Design the cover that closes the battery bay in the belly of a robot vacuum, 100,000 a year. From the bay's centre, the opening measures 76 mm across and 70.5 mm fore and aft, with 2 mm corner radii. Two bosses for 2.9 mm countersunk screws with 5.5 mm heads stand 44.5 mm to either side. The belly will be recessed 2 mm deep to suit the cover's outline. Behind, a guard below the belly begins 35.5 mm from the centre, and the cover must come off past it. The lithium pack weighs 200 g and can push outward with 10 N in use. Its underside lies 3.4 mm above the belly's face, and a foam pad of 50 x 40 mm goes between it and the cover. Nothing may stand below the belly, since it slides over door sills, and the cover must not feed a fire.

The lithium pack and the sills decide the material: aluminium sheet 5052-H32, 1.5 mm thick, which can't feed a fire and hardly bends. It is blanked, countersunk, tumbled so that no burr can cut the pack's sleeve, and anodised black. The plate weighs 23 g. It lies against the floor of the 2 mm recess, so its outer face is 0.5 mm inside the belly.

It measures 78.5 x 70.6 mm. That laps the opening by 1.25 mm at each side but hardly at all front and rear, where half the length, 35.3 mm, just clears the guard. Two rounded ears of 4.5 mm radius carry the screws. The holes are 3.2 mm with 90 degree countersinks, 5.3 mm wide at the plate's face, so the heads end flush with the belly and can't catch on a sill.

The recess, 0.2 mm wider all round, centres the cover before the screws go in. With 10 N in the middle of the 89 mm between the screws, the bending moment is at most 223 N mm, or about 8 MPa in the plate.

Stiffness rules out plain ABS V0. It is strong enough, but at 2200 MPa the same load bows a flush 2 mm plate out by about 1.2 mm, even with a 1.2 mm rim inside, so the cover then stands below the belly and its edge can catch on a sill. The aluminium, at 70,000 MPa, bows by about 0.1 mm (10 x 89³ / (48 x 70,000 x 19.9)) and so stays 0.4 mm inside the belly.

CAD program (CadQuery, mm):

```python
"""Battery hatch. +y is forward and +z up; the origin lies on the floor under the robot's centre, 69 mm behind the bay's centre and 10 mm below the belly."""

import cadquery as cq

WALL = 2
SHEET = 1.5  # aluminium, thinner than the recess is deep, so that the cover stays inside the belly when the pack bows it
CLEAR = 3.2
FLOOR_Z = 10
FLOOR_TOP = FLOOR_Z + WALL
PACK = (74.5, 69, 22)
PACK_Y = 69
HATCH_SCREWS = [(44.5, 0), (-44.5, 0)]  # right, left; from the bay's centre
SINK_D = 6.3  # at the belly's level; 5.3 at the plate's face

plate = (
    cq.Workplane("XY", origin=(0, PACK_Y, FLOOR_TOP - SHEET))
    .rect(PACK[0] + 4, PACK[1] + 1.6)
    .extrude(SHEET)
    .edges("|Z")
    .fillet(2.1)
)

ears = (
    cq.Workplane("XY", origin=(0, PACK_Y, FLOOR_TOP - SHEET))
    .slot2D(2 * (44.5 + 4.5), 2 * 4.5)
    .extrude(SHEET)
)

# screws that are driven from below, sunk from the belly's level
result = (
    plate.union(ears)
    .faces("<Z")
    .workplane(offset=WALL - SHEET, origin=(0, PACK_Y, 0))
    .pushPoints(HATCH_SCREWS)
    .cskHole(CLEAR, SINK_D, 90)
)
```
